Under the mast of a small contest robot, a post must fill the 48 mm gap between a 3 mm belly plate and a 3 mm deck, and pass the mast's load down: up to 100 N, with 9 N m tipping it forwards. From the mast's axis, the belly plate has M3 holes at (±11.3, ±11.3) mm; above the deck stands the mast's 8 mm foot plate, with four M3 threads 14 mm from the axis, which can only be screwed from below. The post keeps to the robot's kit grid (48 mm cells, each with a 14 mm hole and M3 fixings 12 to 16 mm out), works indoors, and 300 are needed a year beside longer frame members on the same grid.

The mast's screws go in from inside the post, so it needs an open side for the key. I use a U-section laid on its side: one flange under the deck, one on the belly plate, the web behind and the opening in front. Its 42 mm of inner height takes a screw, its head and a short key.

The section is 48 × 48 mm with 3 mm walls in 6061-T6. It is extruded, because the longer frame members can be sawn from the same bar. This piece is cut at 48 mm, and its two flanges are drilled and slotted with the kit's pattern.

The load reaches the web through a flange. The weakest row of holes between screws and web leaves 30.5 of 48 mm, a section modulus of 30.5 × 3² / 6 = 46 mm³. If one flange took everything, (9,000 + 100 × 14.8) / 46 gives about 228 MPa, just below the alloy's yield of about 240. The deck, bolted flat against that flange, shares the bending.

I leave the pattern off the web, where no screw needs it. At mid-height its 14 mm hole and two slots would leave 19 of 48 mm, a section modulus of 19 × 3² / 6 = 28.5 mm³. The web's middle is 22.5 mm behind the mast's axis, so (9,000 + 100 × 22.5) / 28.5 would give about 395 MPa, and the post would yield if it carried the mast alone. The plain web has 48 × 3² / 6 = 72 mm³ and sees about 156 MPa; the two flanges keep the kit's grid.

The part in FreeCAD (millimetres):

```python
"""Channel 48. The origin is the middle of the 48 mm cube; in the robot +y is up, and the open side, +z, faces forward."""

import math

import FreeCAD as App
import Part
from FreeCAD import Vector

CELL, WALL = 48, 3
HALF, INSIDE = CELL / 2, CELL / 2 - WALL
BEARING_HOLE, SCREW_HOLE, BORDER_HOLE = 14, 3.5, 6
SLOT_INNER, SLOT_OUTER = 12, 16
END_SLOT_INSET, END_SLOT_INNER = 4, 8.5


def hole(x, z, diameter):
    """A round cutter through both flanges."""
    return Part.makeCylinder(diameter / 2, CELL, Vector(x, -HALF, z), Vector(0, 1, 0))


def slot(x1, z1, x2, z2):
    """A screw slot cutter through both flanges, between two end centres."""
    a, b = Vector(x1, -HALF, z1), Vector(x2, -HALF, z2)
    along = (b - a).normalize() * (SCREW_HOLE / 2)
    side = along.cross(Vector(0, 1, 0))
    wire = Part.Wire([
        Part.LineSegment(a + side, b + side).toShape(),
        Part.Arc(b + side, b + along, b - side).toShape(),
        Part.LineSegment(b - side, a - side).toShape(),
        Part.Arc(a - side, a - along, a + side).toShape(),
    ])
    return Part.Face(wire).extrude(Vector(0, CELL, 0))


def rosette(x):
    """One cell of the kit's pattern."""
    cutters = [hole(x, 0, BEARING_HOLE)]
    for i in range(8):
        angle = math.radians(45 * i)
        c, s = math.cos(angle), math.sin(angle)
        cutters.append(slot(x + SLOT_INNER * c, SLOT_INNER * s, x + SLOT_OUTER * c, SLOT_OUTER * s))
        angle += math.radians(22.5)
        cutters.append(hole(x + SLOT_OUTER * math.cos(angle), SLOT_OUTER * math.sin(angle), SCREW_HOLE))
    return cutters


def pattern(cells):
    """A row of cells along x, with holes on the borders and cross slots at both ends."""
    cutters = []
    for i in range(cells):
        cutters += rosette((i - (cells - 1) / 2) * CELL)
    for i in range(1, cells):
        x = (i - cells / 2) * CELL
        cutters.append(hole(x, 0, BORDER_HOLE))
        cutters += [hole(x, z, SCREW_HOLE) for z in (-SLOT_OUTER, SLOT_OUTER)]
    end = cells * CELL / 2 - END_SLOT_INSET
    for x in (-end, end):
        for side in (-1, 1):
            cutters.append(slot(x, side * END_SLOT_INNER, x, side * SLOT_OUTER))
    return cutters


def rounded_bar(length, width, height, z, radius):
    """A bar along x, centred in x and y, with its bottom at z and its long edges rounded."""
    bar = Part.makeBox(length, width, height, Vector(-length / 2, -width / 2, z))
    long_edges = [e for e in bar.Edges if abs(e.tangentAt(e.FirstParameter).x) > 0.5]
    return bar.makeFillet(radius, long_edges)


def channel(length):
    outside = rounded_bar(length, CELL, CELL, -HALF, 1)
    return outside.cut(rounded_bar(length, 2 * INSIDE, 2 * CELL, -INSIDE, 0.5))


cells = 1

part = channel(cells * CELL)
# the flanges only: the web needs its full width against bending
part = part.cut(pattern(cells))

result = part
Part.show(result)
```
